- Left track of a small toy robot: drives it and carries half its weight, 2.2 N with load.
- Two equal wheels, axles fixed 62.4 mm apart and 20 mm above the floor. There is no tensioner.
- Wheel rims: radius 17.1 mm, 10.8 mm wide, eleven notches on each side of a plain middle ridge 2.8 mm wide. Notches are 5.1 mm long at the rim, 3.2 mm at the root and 2.2 mm deep, in phase on both wheels.
- Pull: 1.65 N in use, 6 N at motor stall, without skipping.
- Surfaces: desks, floors and rubber mats, indoors.
- It must go on by hand from the side.
- 20,000 a year.

With fixed axles the belt has to be its own tensioner, so it is a closed loop of soft TPE, 70 Shore A, injection moulded 2% short. The band is 9.8 × 2.2 mm; at about 5.5 MPa modulus it pulls 5.5 × 21.6 × 0.02 = 2.4 N.

The band's middle runs at radius 18.2 mm, so eleven notches give a pitch of 10.4 mm. The fitted loop is 2 × 62.4 + 114.4 = 239.2 mm, which is exactly 23 pitches. It therefore has 23 pairs of lugs, moulded closer together so that they reach 10.4 mm when stretched.

Each lug is 1.8 mm high, short of the notch's floor, and stands 0.25 mm clear of the ridge, which guides it sideways. Whether the lugs skip at 6 N is to be tested.

Outside, 48 shallow Z-shaped bars stand 0.7 mm proud and just fill the 20 mm to the floor.

The model, in build123d:

```python
"""Left belt."""

import functools
import math
from build123d import *

AXLE_Y = 31.2
AXLE_Z = 20
BELT_W, BELT_T, TREADS = 9.8, 2.2, 48
BELT_STRETCH = 1.2  # each end of the loop is drawn out this far on the wheels: 2% of its length, some 2.4 N in TPE of 70 Shore A
TREAD = [(4.6, 2.3), (3.1, 2.3), (3.1, 0.3), (-3.4, 1.8), (-4.6, 1.8), (-4.6, -2.3), (-3.1, -2.3), (-3.1, -0.3), (3.4, -1.8), (4.6, -1.8)]  # across, along
RIDGE_W = 2.8
NOTCHES = 11
NOTCH_PHASE = -6
LUG, LUGS = (4.2, 2.6, 1.8), 23
BELT_PITCH = 4 * AXLE_Y / (LUGS - NOTCHES)  # of lugs and notches alike, in the middle of the fitted band
PITCH_R = NOTCHES * BELT_PITCH / (2 * math.pi)
WHEEL_R, BELT_BACK = PITCH_R - BELT_T / 2, PITCH_R + BELT_T / 2
LOOP_Y = AXLE_Y - BELT_STRETCH
BELT_LENGTH = 4 * LOOP_Y + 2 * math.pi * PITCH_R  # as moulded


def on_belt(share, radius):
    """A place on the loop, that share of its length up and back from its foremost point. x is across, y along, z outward."""
    wrap = math.pi * PITCH_R
    half, run = divmod((share * BELT_LENGTH + wrap / 2) % BELT_LENGTH, BELT_LENGTH / 2)
    return Rot(180 * half, 0, 0) * Pos(0, max(run - wrap, 0) - LOOP_Y, 0) * Rot(180 - 180 * min(run / wrap, 1), 0, 0) * Pos(0, 0, radius)


@functools.cache
def make_left_belt():
    """With +x outward and -y forward, drawn about the point midway between the axles, 20 above the floor. Stretched on the wheels, its lugs have their pitch; it is drawn as moulded, 2% short, so its ends sink into their rims"""
    base, tip, high = LUG
    with BuildPart() as bar:
        with BuildSketch() as outline:
            Polygon(*TREAD, align=None)
            fillet([v for v in outline.vertices() if abs(v.X) > 4 or abs(v.Y) < 2], 0.7)
        extrude(amount=1.5)
    with BuildPart() as lug:
        with BuildSketch(Plane.YZ.offset(RIDGE_W / 2 + 0.25)):
            Polygon((-base / 2, 0.3), (-tip / 2, -high), (tip / 2, -high), (base / 2, 0.3), align=None)
        extrude(amount=(BELT_W - RIDGE_W) / 2 - 0.25)
        mirror(about=Plane.YZ)
    with BuildPart() as belt:
        with BuildSketch(Plane.YZ):
            SlotCenterToCenter(2 * LOOP_Y, 2 * BELT_BACK)
            SlotCenterToCenter(2 * LOOP_Y, 2 * WHEEL_R, mode=Mode.SUBTRACT)
        extrude(amount=BELT_W / 2, both=True)
        add([on_belt((k + 0.5) / TREADS, BELT_BACK - 0.6) * bar.part for k in range(TREADS)])
        add([on_belt((k + NOTCH_PHASE * NOTCHES / 360) / LUGS, WHEEL_R) * lug.part for k in range(LUGS)])
        with BuildSketch(Plane.YZ):
            SlotCenterToCenter(2 * LOOP_Y, 2 * AXLE_Z)
        extrude(amount=BELT_W, both=True, mode=Mode.INTERSECT)
    return belt.part


result = make_left_belt()
```
